Design the left half of a toy robot's drive housing, 200,000 a year; it closes on the right half at x = 0 over 1.5 mm pins at (y, z) (-12.7, 11.2) and (15, 4.6) and 1.7 × 6 mm screws at (-1.85, 5.6) and (5, 15.3), with x to the left, y back and z up from the floor. It holds an upright 6 × 12 mm motor at y -1.4 from z 13.6, half a 1 × 12 mm gear pin at (3.9, 9.4), a slide switch at y -8, a board's back at y -6.4, a greased 3.8 mm wheel sleeve at (8, 6) whose wheel starts at x 11.7, and a 1.5 mm roller pin at (-14.3, 4.2) whose roller starts at x 8.2. It also keeps the 8 mm axle gear, which turns about (8, 6) with its near face at x -1.5, from drifting left. The torso rests on its deck, and a boot, screwed on at (0, 24.7) with its seat at x 16.8, must not swing or pull off and passes on a 30 N squeeze, while a lean puts 16 N on the wheel.

The half carries many small posts and ribs that all point along x, so it is injection moulded in ABS and opens that way, with 1.2 mm walls and drafted posts.

The wheel's bearing is a tube that reaches out to x 11.4, 0.3 mm short of the wheel. Only its last 2.5 mm bears, less a 0.3 mm lead-in, with 3.95 mm of bore; 16 N would press there with 16 / (3.8 × 2.2) = 1.9 MPa. A core pin forms the wider bore behind it.

A rib from the side wall crosses the seam to x -1.2 and stops the axle gear after 0.3 mm. Its lower rear corner lies √(3.45² + 2.75²) = 4.4 mm from the axle there, but the right half's gear room has a radius of only 4.3 mm, so as drawn the halves clash by 0.1 mm. That corner must get a 0.4 mm chamfer along the rib, which clears the room and still leaves the rib in the gear's way.

Two half-round ribs squeeze the motor by 0.08 mm across and a third lies under its face, so it needs no screw. The boot's post ends in two flats 3.2 mm apart, and a 1.5 mm dowel near the floor stops the boot from swinging. Under the floor a 0.8 mm barb catches the boot at x 3.8. A groove from the seam lets the core form the barb's catching face without a slide. The flat side wall takes the squeeze.

The model, in build123d:

```python
"""Gearbox left."""

import math
from build123d import *

WALL, RIB, DRAFT, BOSS_DRAFT = 1.2, 1.0, 1.0, 0.6
SCREW_L = 6
PILOT = 1.35
CLEAR = 1.9
BOSS = 3.6
PIN, PIN_L, PIN_BOSS = 1.5, 2.2, 3.6  # locating pins between shells
WAIST_Y = 11.5
WAIST_Z = 13.2
WAIST_RISE = 3
PACK_Y = 18.2
BOARD_Y = -6.4
BOARD_Z = 26.45
BOOT_DOWEL = (-6.5, 3.9)
DOWEL_L = 1.8
HIP_X = 15.8
HIP_Z = 24.7
HIP_SEAT = 18.8
HIP_POST, HIP_FLATS, HIP_END = 3.9, 3.2, 16.8  # the gearbox's post, keyed into the boot
MODULE, WORM_WHEEL_TEETH, PINION_TEETH, GEAR_TEETH, BACKLASH = 0.3, 24, 10, 25, 0.05
WORM_PD = 3.4
AXLE_D, AXLE_Y, AXLE_Z = 1.5, 8, 6
TRACK = 28
TYRE_W = 3
RIM_FLANGE = 0.8
LIGHT_PRESS = 0.02
PLAY = 0.15
BEARING_X, BEARING_L = (TRACK - TYRE_W) / 2 - RIM_FLANGE - 0.3, 2.5  # the end of the left bearing
GEAR_SLANT, GEAR_PIN, GEAR_PIN_L, GEAR_ROOM = 140, 1, 12, MODULE * GEAR_TEETH + 1
SPUR_CENTRES = MODULE * (PINION_TEETH + GEAR_TEETH) / 2 + BACKLASH
COMPOUND_Y = AXLE_Y + SPUR_CENTRES * math.cos(math.radians(GEAR_SLANT))
COMPOUND_Z = AXLE_Z + SPUR_CENTRES * math.sin(math.radians(GEAR_SLANT))
MOTOR_D = 6
MOTOR_L = 12
MOTOR_SQUEEZE = 0.08
MOTOR_Y, MOTOR_Z = COMPOUND_Y - (MODULE * WORM_WHEEL_TEETH + WORM_PD) / 2 - BACKLASH, COMPOUND_Z + 4.2
BOX_X, BOX_FOOT, DECK_Z, TOWER_FRONT, TOWER_REAR, TOWER_TOP = 5.2, 2.4, 13.3, -5.8, 2.95, 26.9
BOX_SIDE = [(-14.8, BOX_FOOT, 1.4), (17.2, BOX_FOOT, 1.4), (17.2, DECK_Z, 1.4), (12, DECK_Z, 1), (7.5, 18.4, 2), (TOWER_REAR, 18.4, 0.5),
            (TOWER_REAR, TOWER_TOP, 1.4), (TOWER_FRONT, TOWER_TOP, 1.4), (TOWER_FRONT, DECK_Z, 0.5), (-14.8, DECK_Z, 1.4)]
BOX_SCREWS = [(-1.85, 5.6), (5, 15.3)]
BOX_PINS = [(-12.7, 11.2), (15, 4.6)]
TORSO_SEATS = [(-WAIST_Y + WALL, -1), (PACK_Y - WALL, 1)]  # the inner edge of the torso's rim, and the way out from it
GEAR_FACE = -1.5
SLEEVE_D = 3.8  # the left wheel's journal
ROLLER_D, ROLLER_W, ROLLER_X, ROLLER_Y = 8.4, 3, 8.2, -14.3
ROLLER_PIN_L = 7.4
SWITCH_W = 3.7
SWITCH_H = 3.5
POWER_Y, POWER_Z = -8, 4.2
WHEEL_NOTCH = 5.6
LATCH_W = 6
LATCH_Y = AXLE_Y - WHEEL_NOTCH - LATCH_W / 2
BARB_X = 3.8
BARB_W = 2.4
BARB_H = 0.8
FRONT, SIDE, PLAN = Plane.XZ, Plane.YZ, Plane.XY  # depths count toward -y, +x and +z
CUT = Mode.SUBTRACT
LEFT = 1
RIGHT = -1


def tan(degrees):
    return math.tan(math.radians(degrees))


def box(x0, x1, y0, y1, radius=0):
    """The corners of a rectangle."""
    (x0, x1), (y0, y1) = sorted((x0, x1)), sorted((y0, y1))
    return [(x0, y0, radius), (x1, y0, radius), (x1, y1, radius), (x0, y1, radius)]


def side_of(a, b, bulge):
    """For the line or arc from a to b: how far a point lies outside it, and its outward direction there."""
    out = (b - a) / abs(b - a) * -1j
    if not bulge:
        return lambda p: (((p - a) / out).real, out)
    radius = (abs(b - a) ** 2 / 4 + bulge**2) / (2 * bulge)
    centre, way = (a + b) / 2 + out * (bulge - radius), math.copysign(1, bulge)
    return lambda p: (way * abs(p - centre) - radius, way * (p - centre) / abs(p - centre))


def meeting(first, second, near, inset):
    """Where two sides meet once both are moved in by inset."""
    for _ in range(12):
        (d1, n1), (d2, n2) = first(near), second(near)
        turn = (n2 / n1).imag
        near += 1j * ((d1 + inset) * n2 - (d2 + inset) * n1) / turn if abs(turn) > 0.02 else -(d1 + inset) * n1
    return near


def outline(corners, inset=0.0):
    """A face through corners (x, y, corner radius, bulge of the next side); bulges and insets need them anticlockwise."""
    corners = [(complex(c[0], c[1]), *(*c, 0, 0)[2:4]) for c in corners]
    sides = [side_of(a[0], b[0], a[2]) for a, b in zip(corners, corners[1:] + corners[:1])]
    bends = []
    for k, (point, radius, _) in enumerate(corners):
        before, after = sides[k - 1], sides[k]
        way = math.copysign(1, (after(point)[1] / before(point)[1]).imag)
        radius = radius and way * max(radius - way * inset, 0.1)
        centre = meeting(before, after, point, inset + radius)
        n1, n2 = before(centre)[1], after(centre)[1]
        bends.append([centre + radius * n for n in (n1, (n1 + n2) / abs(n1 + n2), n2)])
    spots = lambda *points: [(p.real, p.imag) for p in points]
    edges = []
    for (_, radius, bulge), side, bend, following in zip(corners, sides, bends, bends[1:] + bends[:1]):
        a, b = bend[2], following[0]
        crest = (a + b) / 2 + 1j * (a - b) / abs(a - b) * bulge
        off, out = side(crest)
        edges += [Edge.make_three_point_arc(*spots(*bend))] if radius else []
        edges.append(Edge.make_three_point_arc(*spots(a, crest - (off + inset) * out, b)) if bulge else Edge.make_line(*spots(a, b)))
    return Face(Wire(edges))


def prism(plane, corners, start, end, draft=0.0, inset=0.0):
    """An outline drawn at depth start and extruded to depth end; a draft narrows it on the way, a negative one widens it."""
    face = plane.offset(start) * outline(corners, inset)
    if not draft:
        return Solid.extrude(face, plane.z_dir * (end - start))
    far = plane.offset(end) * outline(corners, inset + abs(end - start) * tan(draft))
    return Solid.make_loft([face.outer_wire(), far.outer_wire()], ruled=True)


def rod(plane, at, d, start, end, draft=0.0):
    """A round of diameter d at depth start, running to depth end."""
    base = Plane(plane.from_local_coords((*at, start)), plane.x_dir, plane.z_dir * (end - start))
    length = abs(end - start)
    return Solid.make_cone(d / 2, d / 2 - length * tan(draft), length, base) if draft else Solid.make_cylinder(d / 2, length, base)


def turned(corners, plane=PLAN, at=(0, 0)):
    """A profile of (radius, depth) revolved about the plane's normal."""
    origin = plane.from_local_coords((*at, 0))
    return Solid.revolve(Plane(origin, plane.x_dir, -plane.y_dir) * outline(corners), 360, Axis(origin, plane.z_dir))


def pad(*sizes, mode=Mode.ADD, **more):
    """Feature: an extruded outline."""
    add(prism(*sizes, **more), mode=mode)


def peg(*sizes, mode=Mode.ADD, **more):
    """Feature: a boss, or with mode CUT a hole."""
    add(rod(*sizes, **more), mode=mode)


def pin(plane, at, d, start, end):
    """Feature: a pin with a lead-in at its end."""
    lead = math.copysign(0.3, end - start)
    add(turned([(0, start), (d / 2, start), (d / 2, end - lead), (d / 2 - 0.2, end), (0, end)], plane, at))


def socket(plane, at, d, start, end, draft=0.0):
    """Feature: a hole with a lead-in at its mouth; with a draft, d holds half way down."""
    lead, taper = math.copysign(0.3, end - start), abs(end - start) / 2 * tan(draft)
    add(turned([(0, start), (d / 2 + taper + 0.15, start), (d / 2 + taper, start + lead), (d / 2 - taper, end), (0, end)], plane, at), mode=CUT)


def mirrored(corners):
    """The same corners on the other side of x = 0."""
    corners = [(*c, 0, 0)[:4] for c in corners]
    return [(-c[0], c[1], c[2], corners[k - 1][3]) for k, c in enumerate(corners)][::-1]


def hip_key(side, play=0.0):
    """The end of a hip post, with the two flats that clock the boot."""
    start, end, flat = side * (HIP_X - 0.2), side * HIP_END, (HIP_FLATS + play) / 2
    return rod(SIDE, (0, HIP_Z), HIP_POST - 0.3 + play, start, end, 5) & prism(SIDE, box(-3, 3, HIP_Z - flat, HIP_Z + flat), start, end)


def motor_cradle(side):
    """Features: three ribs that hold the motor upright, and two that back the board."""
    for z, rear in ((MOTOR_Z - WALL / 2 - 0.1, MOTOR_Y + 1.2), (MOTOR_Z + 4.6, TOWER_REAR - 0.5), (MOTOR_Z + MOTOR_L - 2.5, TOWER_REAR - 0.5)):
        pad(SIDE, box(TOWER_FRONT + 0.5, rear, z - WALL / 2, z + WALL / 2), side * (BOX_X - WALL), 0, BOSS_DRAFT)
    peg(PLAN, (0, MOTOR_Y), MOTOR_D - MOTOR_SQUEEZE, MOTOR_Z, MOTOR_Z + MOTOR_L, mode=CUT)
    peg(PLAN, (0, MOTOR_Y), WORM_PD + 1.4, MOTOR_Z - 2, TOWER_TOP + 1, mode=CUT)
    for z in (BOARD_Z - 6, BOARD_Z - 1.5):
        pad(SIDE, box(BOARD_Y + 0.02, TOWER_FRONT + 0.5, z - RIB / 2, z + RIB / 2), 0, side * 3)


def switch_pocket(side):
    """Features: floor, side and top of the power switch's pocket, with ways for its lever and its wires."""
    inner, top = side * (BOX_X - WALL), POWER_Z + SWITCH_H + 0.05
    pad(SIDE, box(POWER_Y - 5, POWER_Y + 4.2, 3, POWER_Z), inner, 0, BOSS_DRAFT)
    pad(SIDE, box(POWER_Y - 3, POWER_Y + 3, POWER_Z + 1.2, POWER_Z + 2.2), inner, side * (SWITCH_W / 2 + 0.05))
    pad(SIDE, box(POWER_Y - 4, POWER_Y + 4, top, top + RIB), inner, side * 0.9)
    pad(PLAN, box(-1.2, 1.2, POWER_Y - 2.5, POWER_Y + 2.5), 0, POWER_Z + 0.5, mode=CUT)
    pad(PLAN, box(-1.3, 1.3, POWER_Y - 2.4, POWER_Y + 1), DECK_Z - WALL - 0.5, DECK_Z + 1, mode=CUT)


def gearbox_posts(side):
    """Features: the posts that carry a roller and a boot, and the dowel that keeps the boot from swinging."""
    inner, roller, hip, pilot_end = side * (BOX_X - WALL), (ROLLER_Y, ROLLER_D / 2), (0, HIP_Z), HIP_SEAT - SCREW_L - 1.6
    peg(SIDE, roller, BOSS, 0, side * (ROLLER_X - 0.2), BOSS_DRAFT)
    socket(SIDE, roller, AXLE_D - LIGHT_PRESS, side * (ROLLER_X - 0.2), side * (ROLLER_X + ROLLER_W - ROLLER_PIN_L - 0.4))
    peg(SIDE, hip, HIP_POST + 0.2, inner, side * (HIP_X - 0.2), BOSS_DRAFT)
    add(hip_key(side))
    socket(SIDE, hip, PILOT, side * HIP_END, side * pilot_end, BOSS_DRAFT)
    peg(SIDE, hip, 2, inner, side * (pilot_end - WALL), BOSS_DRAFT, mode=CUT)
    pin(SIDE, BOOT_DOWEL, PIN, inner, side * (BOX_X + DOWEL_L))


def barb_way(side):
    """The way under the gearbox from its seam to the barb's catching face."""
    wide = BARB_W / 2 + 0.4
    return prism(SIDE, box(LATCH_Y - wide, LATCH_Y + wide, BOX_FOOT - BARB_H - 0.4, BOX_FOOT + 0.3), 0, side * BARB_X, 3 * DRAFT)


def barb(side):
    """Features: the ramped barb that a boot's latch snaps over, and the shallow groove behind it."""
    tip, root = BOX_FOOT - BARB_H, BOX_FOOT + 0.4
    section = [(BARB_X, tip), (BARB_X + 0.3, tip), (BOX_X, BOX_FOOT + 0.15), (BOX_X, root), (BARB_X, root)]
    pad(FRONT, section if side == LEFT else mirrored(section), -LATCH_Y - BARB_W / 2, -LATCH_Y + BARB_W / 2)
    add(barb_way(side), mode=CUT)


def gearbox_half(side):
    """Features that both halves have; a blind hole in each traps the gear's pin."""
    inner, compound = side * (BOX_X - WALL), (COMPOUND_Y, COMPOUND_Z)
    pad(SIDE, BOX_SIDE, 0, side * BOX_X, DRAFT)
    peg(SIDE, (AXLE_Y, AXLE_Z), GEAR_ROOM + 2 * RIB, 0, side * (BOX_X if side == RIGHT else WALL), DRAFT)  # on the left, only the lid of the right half's blister under the axle gear
    pad(SIDE, BOX_SIDE, 0, inner, DRAFT, WALL, mode=CUT)
    for y, way in TORSO_SEATS:  # keep the torso from rocking on the hip posts
        rim = WAIST_Z + abs(y) * tan(WAIST_RISE)
        pad(SIDE, box(y - way * 0.7, y + way * 0.7, DECK_Z - RIB, rim - 0.04), 0, side * 3, DRAFT)
    motor_cradle(side)
    switch_pocket(side)
    for at in BOX_PINS:
        peg(SIDE, at, PIN_BOSS, inner, 0, BOSS_DRAFT)
    gearbox_posts(side)
    barb(side)
    peg(SIDE, compound, 3, inner, side * (GEAR_PIN_L / 2 + WALL), BOSS_DRAFT)
    if side == LEFT:
        peg(SIDE, compound, 3, inner, 2)
    socket(SIDE, compound, GEAR_PIN + 0.05, 2 if side == LEFT else inner, side * (GEAR_PIN_L / 2 + 0.05))


axle, inner = (AXLE_Y, AXLE_Z), BOX_X - WALL
with BuildPart() as half:
    gearbox_half(LEFT)
    peg(SIDE, axle, SLEEVE_D + 2.6, inner, BEARING_X, BOSS_DRAFT)
    peg(SIDE, axle, SLEEVE_D + 0.6, inner, BEARING_X - BEARING_L, BOSS_DRAFT, mode=CUT)
    socket(SIDE, axle, SLEEVE_D + PLAY, BEARING_X, inner)
    pad(SIDE, box(AXLE_Y + 2.4, AXLE_Y + 3.5, AXLE_Z - 2.8, AXLE_Z + 0.4), inner, GEAR_FACE + 0.3, BOSS_DRAFT)  # thrust rib for the axle gear
    for at in BOX_SCREWS:
        peg(SIDE, at, CLEAR, inner - 0.1, BOX_X, mode=CUT)
    for at in BOX_PINS:
        socket(SIDE, at, PIN + PLAY, 0, PIN_L + 1)

result = half.part
```
